- Holds 16 L of pesticide under a spraying drone and carries its 4.7 kg battery on top. Landings triple the load.
- Datum: ground under the body's centre; x right, y forward, z up.
- Four 18 mm legs lean inward by 20.5 degrees. At z = 366 they are at x = ±161.4, y = ±60. Clamp backs are 13 mm from their axes, each with two M4 bolts 28 mm apart.
- Body above: underside at z = 508, reaching 138 mm from centre. Filling is in front of it.
- Cross-tubes below: tops at z = 179, y = ±60. The drain hangs between them.
- Both openings take S75 x 6 drum caps, 88 mm across, with flat seals.
- Battery: 217 x 146 mm, centred at y = -54, on a tray with M4 screws 100 x 234 mm apart; removed rearward by hand.
- M4 points on the lower slopes: four hose clips, a flow meter (44 mm apart), a hose tee; at the rear, five pairs 66 mm apart for a radar.
- 2,000 a year.

HDPE resists pesticides. The deep drain neck and the narrow ridges beside the battery would thin out in blow moulding, so I rotation-mould the tank with an even 2.5 mm wall, both threaded necks included. The necks' ends are routed open to 60 mm, leaving a lip for the seal.

The hull is widest at z = 335 and narrows both ways to leave the mould. Its upper sides lean with the legs, so the clamps lie flat on their inserts' flanges, which stand 2.5 mm off the skin. The lower sides slope to the drain. The floor at z = 184 clears the cross-tubes by 5 mm. The filler stands at y = 230, ahead of the body.

The battery's bay falls 2 degrees to the rear and drains through a notch that also admits a hand.

All 29 M4 inserts sit in blind pockets, 9.5 mm deep, which the wall wraps unbroken, so none can leak. Eight carry the tank: (16 + 4.7) kg x 3 x 9.81 / 8 = 76 N each on average. The full tank's liquid has its middle at y = 29, which puts that of the whole load at (16 x 29 - 4.7 x 54) / 20.7 = 10 mm ahead of the clamps' middle. So the front four take 609 x 70 / 120 / 4 = 89 N each, plus the tank's own small share.

The model, in CadQuery:

```python
"""Tank. Rotation-moulded in one with its two threaded necks and the inserts' blind pockets; the necks' ends are routed open, which leaves a lip for the seal."""

import math
import cadquery as cq


def cos(a):
    return math.cos(math.radians(a))


def tan(a):
    return math.tan(math.radians(a))


def four(x, y, x0=0, y0=0):
    return [(x0 + i * x, y0 + j * y) for i in (1, -1) for j in (1, -1)]


LEG_LEAN = 20.5
LEG_Y = 60
SKID_X = 293
FOAM_D = 28
SKID_Z = FOAM_D / 2
TANK_CLAMP_Z = 366
CLAMP_H = 13
CLAMP_Y = 14


def up_leg(z):
    """Distance along a leg from the skid's axis to the height z."""
    return (z - SKID_Z) / cos(LEG_LEAN)


def leg_x(z):
    return SKID_X - (z - SKID_Z) * tan(LEG_LEAN)


TANK_WALL, TANK_ROUND, BELT_Z, TANK_TOP, TANK_FLOOR = 2.5, 14, 335, 435, 184
INSERT_D, INSERT_FLANGE, INSERT_DEPTH, INSERT_ROUND = 7.5, 2.5, 9.5, 1.5
TANK_SIDE = leg_x(BELT_Z) - (CLAMP_H + INSERT_FLANGE + TANK_ROUND) / cos(LEG_LEAN)
TANK_REAR, TANK_NOSE, TANK_LEAN, TANK_TAPER = -202, 288, 7, 6
BELT = [(90, TANK_REAR), (TANK_SIDE, -88), (TANK_SIDE, 100), (44, TANK_NOSE)]
KEEL_X, KEEL_REAR, KEEL_FRONT = 44, -64, 46
EAVE_Z, RIDGE_Y = 383, -128
BAY_W, BAY_REAR, BAY_FRONT, BAY_Z, BAY_ROUND, BAY_LEAN, BAY_RIM = 162, -190, 88, 376, 10, 4, 6
BAY_FALL, SCUPPER = 2, 2  # the bay's floor falls to the rear, and drains through the notch, which lies a little lower
NOTCH_W, NOTCH_LEAN = 20, 40
FILLER_Y = 230
REAR_INSERT_X, REAR_INSERTS, REAR_INSERT_UP = 33, (7, 54, 101, 148), 15
CLIP_S, METER_S, METER_HOLES, TEE_S = 12, 100, (22, -22), 170  # down the slopes from the belt
NECK_D, NECK_ROOT, NECK_PITCH, NECK_TURNS, NECK_BORE, NECK_ROUND = 75, 71, 6, 2, 60, 3  # S75 x 6 drum thread
NECK_THREAD = 24
THREAD_START = 6
THREAD_FOOT = 3
THREAD_CREST = 1.2
FILLER_H, SUMP_H, SUMP_D = 28, 50, 80
BATTERY_Y = -54
TRAY_SCREWS = four(50, 117)


def both_sides(half):
    return half + [(-x, y) for x, y in reversed(half)]


def at(x, y, z):
    return cq.Location((x, y, z))


CORNERS = [(1, 1), (1, -1), (-1, 1), (-1, -1)]  # legs: right front, right rear, left front, left rear
CLAMP_HOLES = [(0, CLAMP_Y), (0, -CLAMP_Y)]
KEEL_Z, RIDGE_Z = TANK_FLOOR + TANK_ROUND, TANK_TOP - TANK_ROUND


def tank_face(belt, toward, s, across):
    """A place on the skin, s from the belt toward a point of the same facet; z points out, x back to the belt."""
    run = (cq.Vector(*toward) - cq.Vector(*belt)).normalized()
    level = cq.Vector(0, 1, 0) if belt[0] else cq.Vector(1, 0, 0)
    out = run.cross(level)
    out = out * math.copysign(1, out.dot(cq.Vector(belt[0], belt[1], 0)))
    origin = cq.Vector(*belt) + run * s + level * across + out * TANK_ROUND
    return cq.Location(cq.Plane(origin, run * -1, out))


def side_slope(i, s, y):
    return tank_face((i * TANK_SIDE, 0, BELT_Z), (i * KEEL_X, 0, KEEL_Z), s, y)


def front_slope(s, x):
    return tank_face((0, TANK_NOSE, BELT_Z), (0, KEEL_FRONT, KEEL_Z), s, x)


LEGS = [
    cq.Location((i * SKID_X, j * LEG_Y, SKID_Z), (0, 0, 1), 90 - 90 * i) * cq.Location((0, 0, 0), (0, 1, 0), -LEG_LEAN)
    for i, j in CORNERS
]  # z up the leg, x outward
TANK_CLAMPS = [leg * cq.Location((0, 0, up_leg(TANK_CLAMP_Z)), (0, 1, 0), 90) for leg in LEGS]
BAY = cq.Location((0, BATTERY_Y, BAY_Z), (1, 0, 0), BAY_FALL)  # its floor, under the battery's middle
FILLER, SUMP = at(0, FILLER_Y, TANK_TOP), cq.Location((0, 0, TANK_FLOOR), (1, 0, 0), 180)
RIMS = [FILLER * at(0, 0, FILLER_H), SUMP * at(0, 0, SUMP_H)]
INSERT_PLACES = {
    "clamps": [c * at(x, y, -CLAMP_H - INSERT_FLANGE) for c in TANK_CLAMPS for x, y in CLAMP_HOLES],
    "tray": [BAY * at(x, y, 0) for x, y in TRAY_SCREWS],
    "clips": [side_slope(i, CLIP_S, j * LEG_Y) for i, j in CORNERS],
    "meter": [side_slope(-1, METER_S + s, 0) for s in METER_HOLES],
    "tee": [front_slope(TEE_S, 0)],
    "radar": [tank_face((0, TANK_REAR, BELT_Z), (0, KEEL_REAR, KEEL_Z), s, x) for s in REAR_INSERTS for x in (REAR_INSERT_X, -REAR_INSERT_X)]
    + [tank_face((0, TANK_REAR, BELT_Z), (0, TANK_REAR + tan(TANK_LEAN), BELT_Z + 1), REAR_INSERT_UP, x) for x in (REAR_INSERT_X, -REAR_INSERT_X)],
}
INSERTS = [place for places in INSERT_PLACES.values() for place in places]


def grown(body, r):
    """The body made larger by r all round, with rounded edges."""
    shells = body.solids().val().shell([], r).Shells()
    return cq.Solid.makeSolid(max(shells, key=lambda s: s.Area()))


def tank_skin(inset=0):
    """Faceted hull with rounded edges, less the battery bay and the hand notch behind it."""
    shoulder = TANK_SIDE - (RIDGE_Z - BELT_Z) * tan(LEG_LEAN)
    front = both_sides([(KEEL_X, KEEL_Z), (TANK_SIDE, BELT_Z), (shoulder, RIDGE_Z)])
    side = [(KEEL_REAR, KEEL_Z), (KEEL_FRONT, KEEL_Z), (TANK_NOSE, BELT_Z), (TANK_NOSE, RIDGE_Z), (RIDGE_Y, RIDGE_Z), (TANK_REAR, EAVE_Z), (TANK_REAR, BELT_Z)]
    belt = cq.Workplane("XY", origin=(0, 0, BELT_Z))
    lower = belt.polyline(both_sides(BELT)).close().extrude(KEEL_Z - 1 - BELT_Z, taper=TANK_TAPER)
    hull = (
        cq.Workplane("XY", origin=(0, 0, BELT_Z))
        .polyline(both_sides(BELT))
        .close()
        .extrude(RIDGE_Z + 1 - BELT_Z, taper=TANK_LEAN)
        .union(lower)
        .intersect(cq.Workplane("XZ").polyline(front).close().extrude(400, both=True))
        .intersect(cq.Workplane("YZ").polyline(side).close().extrude(400, both=True))
    )

    floor = cq.Plane(BAY * at(0, 0, BAY_ROUND))
    width, length = BAY_W - 2 * BAY_ROUND, BAY_FRONT - BAY_REAR - 2 * BAY_ROUND
    rise = TANK_TOP + 20 - BAY_Z
    spread = 2 * rise * tan(BAY_LEAN)
    bay = (
        cq.Workplane("XY", origin=(0, (BAY_REAR + BAY_FRONT) / 2, BAY_Z))
        .rect(width, length)
        .workplane(offset=rise)
        .rect(width + spread, length + spread)
        .loft()
        .intersect(cq.Workplane(floor).box(800, 800, 400, centered=(True, True, False)))
    )

    flare = (TANK_TOP - BAY_Z) * tan(NOTCH_LEAN)
    start = BATTERY_Y - BAY_REAR - 25
    rearward = BAY * cq.Location((0, 0, BAY_ROUND - SCUPPER), (1, 0, 0), 90)
    notch = (
        cq.Workplane(cq.Plane(rearward * at(0, 0, start)))
        .polyline(both_sides([(NOTCH_W / 2, 0), (NOTCH_W / 2 + flare, TANK_TOP - BAY_Z)]))
        .close()
        .extrude(220 - start)
    )

    outside = grown(hull, TANK_ROUND - inset)
    hollows = [grown(hollow, BAY_ROUND + inset) for hollow in (bay, notch)]
    skin = cq.Workplane(obj=outside).cut(cq.Workplane().newObject(hollows))

    # round the edges where the hollows meet the hull and each other
    seams = cq.Compound.makeCompound([e for s in (outside, *hollows) for e in s.Edges()])

    def is_rim(edge):
        return cq.Vertex.makeVertex(*edge.positionAt(0.5).toTuple()).distance(seams) > 0.001

    return skin.edges().filter(is_rim).fillet(BAY_RIM - inset)


def drum_thread(play=0):
    """The ridge of a neck's thread, below its rim at z = 0, turn by turn; with play, the groove that a cap has for it."""
    root, crest = NECK_ROOT / 2, NECK_D / 2 + play
    foot, tip = THREAD_FOOT / 2 + play, THREAD_CREST / 2 + play
    turn = (
        cq.Workplane("XZ")
        .polyline([(root - 0.5, -foot), (root, -foot), (crest, -tip), (crest, tip), (root, foot), (root - 0.5, foot)])
        .close()
        .sweep(cq.Wire.makeHelix(NECK_PITCH, NECK_PITCH, root), isFrenet=True)
        .val()
    )
    return [turn.moved(at(0, 0, -THREAD_START - NECK_PITCH * (n + 1))) for n in (range(-1, NECK_TURNS + 2) if play else range(NECK_TURNS))]


def neck(height, foot_d, inset):
    """As moulded, with a shut end; z = 0 is its rim."""
    r, foot, step, root = NECK_ROOT / 2 - inset, foot_d / 2 - inset, -NECK_THREAD - inset * tan(22.5), -height - inset
    shoulder = [(r, step), (foot, step + r - foot)] * (foot > r)
    side = cq.Sketch().polygon(
        [(0, -inset), (r, -inset), *shoulder, (foot, root), (foot_d / 2 + 2.5, root), (foot_d / 2 + 2.5, root - 1), (0, root - 1), (0, -inset)]
    )
    for corner, radius in [((r, -inset), NECK_ROUND - inset / 3), ((foot, root), 2 + inset), *zip(shoulder, (2 + inset, 4 - inset))]:
        side = side.reset().vertices(cq.selectors.NearestToPointSelector((*corner, 0))).fillet(radius)
    return cq.Workplane("XZ").placeSketch(side.reset()).revolve(360, (0, 0, 0), (0, 1, 0)).val()


def tank_moulding(inset=0):
    """The outside, or with the wall as inset the inside, as it leaves the mould."""
    r = INSERT_D / 2 + inset
    boss = (
        cq.Workplane("XY", origin=(0, 0, -INSERT_DEPTH - inset))
        .circle(r)
        .extrude(INSERT_DEPTH + inset + 1)
        .faces("<Z")
        .edges()
        .fillet(INSERT_ROUND + inset)
    )
    if inset:
        boss = boss.union(cq.Workplane(obj=cq.Solid.makeCone(r, r + 1.5, 1.5, cq.Vector(0, 0, -inset - 1))))
    boss = boss.solids().val()

    necks = [neck(FILLER_H, NECK_ROOT, inset).moved(RIMS[0]), neck(SUMP_H, SUMP_D, inset).moved(RIMS[1])]
    body = (
        tank_skin(inset)
        .union(cq.Workplane().newObject(necks))
        .cut(cq.Workplane().newObject([boss.moved(place) for place in INSERTS]))
    )
    if not inset:
        body = body.union(cq.Workplane().newObject([turn.moved(rim) for rim in RIMS for turn in drum_thread()]))
    return body


result = tank_moulding().cut(tank_moulding(TANK_WALL))
for rim in RIMS:
    bore = cq.Workplane(cq.Plane(rim * at(0, 0, -TANK_WALL - 1))).circle(NECK_BORE / 2).extrude(TANK_WALL + 2)
    result = result.cut(bore)
```
